Twenty of these a year: the first segment of the index and middle fingers in a cord-driven hand.

Measure x from the knuckle pin toward the tip, z toward the palm side. At x = 0 the segment hinges on a palm tongue 7.4 mm thick that reaches 7.7 mm past the pin. At x = 44 it carries the next segment's tongue, 6.6 mm thick, reaching 6.7 mm past its pin. The tongues stand on flat shoulders, the palm's at x = -8 and the next segment's at x = 51. The pins are 3 mm steel dowels, 16 and 14 mm long. They turn in the tongues, so they must be fixed in your part. Each joint bends 80 degrees toward the palm and must stop when straight.

Two cords run through, at z = ±5 at the knuckle and z = ±4.2 at the far joint. The closing one pulls 59 N steadily and 176 N when the motor stalls. Neighbouring fingers leave 20 mm of width. Indoor use.

Both neighbours bring tongues, so this segment has a fork at each end. The slots are 8.0 and 7.2 mm wide, 0.3 mm clear on each side of the tongues. The body tapers from 17 × 15 to 15 × 13 mm, which leaves cheeks of 4.5 and 3.9 mm. The 14 mm dowel lies in 3.4 mm of each thinner cheek, so at stall it presses with 176 / (2 × 3.4 × 3) = 8.6 MPa, little for PLA.

The dowels are glued in 3.1 mm holes, drilled after printing. Fork ends are round on the palm side, so that they swing free, and square on the back, where they meet the neighbour's shoulder as a stop. The square backs reach 8.0 and 7.0 mm past the pins, right to that shoulder in the straight finger. Were they as short as the round sides, at 7.7 and 6.7 mm, they would stand 0.3 mm off it, and each joint would stop 2 to 3 degrees too late. After printing they are filed until the finger stops straight.

The cords run in two 2 mm channels between the slots, sloping from one lever to the next.

It is printed on its back, so that layers run along the finger. Bending then pulls along them and doesn't peel them apart.

The model, in CadQuery:

```python
"""Long proximal."""

import math
import cadquery as cq

PLAY = 0.3  # between pieces that move on each other
# Knuckles: width, height, tongue, lever (from the pin to each cord)
LARGE, MEDIUM = (17, 15, 7.4, 5), (15, 13, 6.6, 4.2)
PIN_SEAT = 3.1
CHANNEL_D = 2
SIDES = (-1, 1)  # of the cords' channels: back, palm side


def polar(r, angle):
    return r * math.cos(math.radians(angle)), r * math.sin(math.radians(angle))


def row_at(rows, x):
    """The row at x, on curves that pass through the given rows and never overshoot them."""
    k = max(0, min(len(rows) - 2, sum(r[0] <= x for r in rows) - 1))
    rate = lambda i: [(v - u) / (rows[i + 1][0] - rows[i][0]) for u, v in zip(rows[i], rows[i + 1])]
    slope = lambda i: [2 * p * q / (p + q) if p * q > 0 else 0 for p, q in zip(rate(max(i - 1, 0)), rate(min(i, len(rows) - 2)))]
    h = rows[k + 1][0] - rows[k][0]
    t = (x - rows[k][0]) / h
    return [(1 + 2 * t) * (1 - t) ** 2 * a + t * (1 - t) ** 2 * h * p + t * t * (3 - 2 * t) * b + t * t * (t - 1) * h * q
            for a, b, p, q in zip(rows[k], rows[k + 1], slope(k), slope(k + 1))]


def steps(a, b, most):
    n = max(1, math.ceil(abs(b - a) / most))
    return [a + (b - a) * k / n for k in range(n + 1)]


def reach(knuckle):
    """From a finger pin to the end of its tongue, or of its fork's round side."""
    return knuckle[1] / 2 + 0.2


def rod(a, b, d):
    """A cylinder from one point to another."""
    way = cq.Vector(*b) - cq.Vector(*a)
    return cq.Workplane(obj=cq.Solid.makeCylinder(d / 2, way.Length, cq.Vector(*a), way))


def oval(x, b, h, n):
    """A section across x, 2 b wide and 2 h high; fullness 2 is an ellipse, 3 is full."""
    points, count = [], 24
    for k in range(count):
        c, s = polar(1, 360 * k / count - 90)
        r = (abs(c) ** n + abs(s) ** n) ** (-1 / n)
        points.append(cq.Vector(x, b * r * c, h * r * s))
    edge = cq.Edge.makeSpline(points, periodic=True, parameters=list(range(count + 1)))
    return cq.Wire.assembleEdges([edge])


def fork_waste(knuckle):
    """What is taken from a segment's end to leave a fork that points to +x."""
    width, height, tongue, _ = knuckle
    r = reach(knuckle)
    # round on the palm side
    waste = (
        cq.Workplane("XY", origin=(0.5, 0, 0))
        .box(r + 1.5, 2 * width, 2 * height, centered=(False, True, True))
        .cut(cq.Workplane("XZ").circle(r).extrude(width, both=True))
    )
    # the square back reaches the neighbour's shoulder
    back = cq.Workplane("XY", origin=(0, 0, -r)).box(r + PLAY, 2 * width, r, centered=(False, True, False))
    slot = cq.Workplane("XY", origin=(-r - PLAY, 0, 0)).box(
        2 * r + PLAY + 2, tongue + 2 * PLAY, 2 * height, centered=(False, True, True)
    )
    return waste.cut(back).union(slot)


def segment_skin(length, first, second):
    """A finger segment's outer body, a little tapered between its two knuckles."""
    rows = [(0, first[0] / 2, first[1] / 2), (length * 0.6, second[0] / 2 + 0.1, second[1] / 2),
            (length, second[0] / 2, second[1] / 2)]
    span = steps(-reach(first) - 1, length + reach(second) + 1, 7)
    sizes = [row_at(rows, min(max(x, 0), length)) for x in span]
    return cq.Workplane(obj=cq.Solid.makeLoft([oval(x, b, h, 2.8) for x, (_, b, h) in zip(span, sizes)]))


length, first, second = 44, LARGE, MEDIUM

part = (
    segment_skin(length, first, second)
    .cut(fork_waste(first).rotate((0, 0, 0), (0, 0, 1), 180))
    .cut(fork_waste(second).translate((length, 0, 0)))
)

pins = cq.Workplane("XZ").pushPoints([(0, 0), (length, 0)]).circle(PIN_SEAT / 2).extrude(first[0], both=True)
part = part.cut(pins)

for side in SIDES:
    part = part.cut(
        rod((reach(first), 0, side * first[3]), (length - reach(second), 0, side * second[3]), CHANNEL_D)
    )

result = part
```
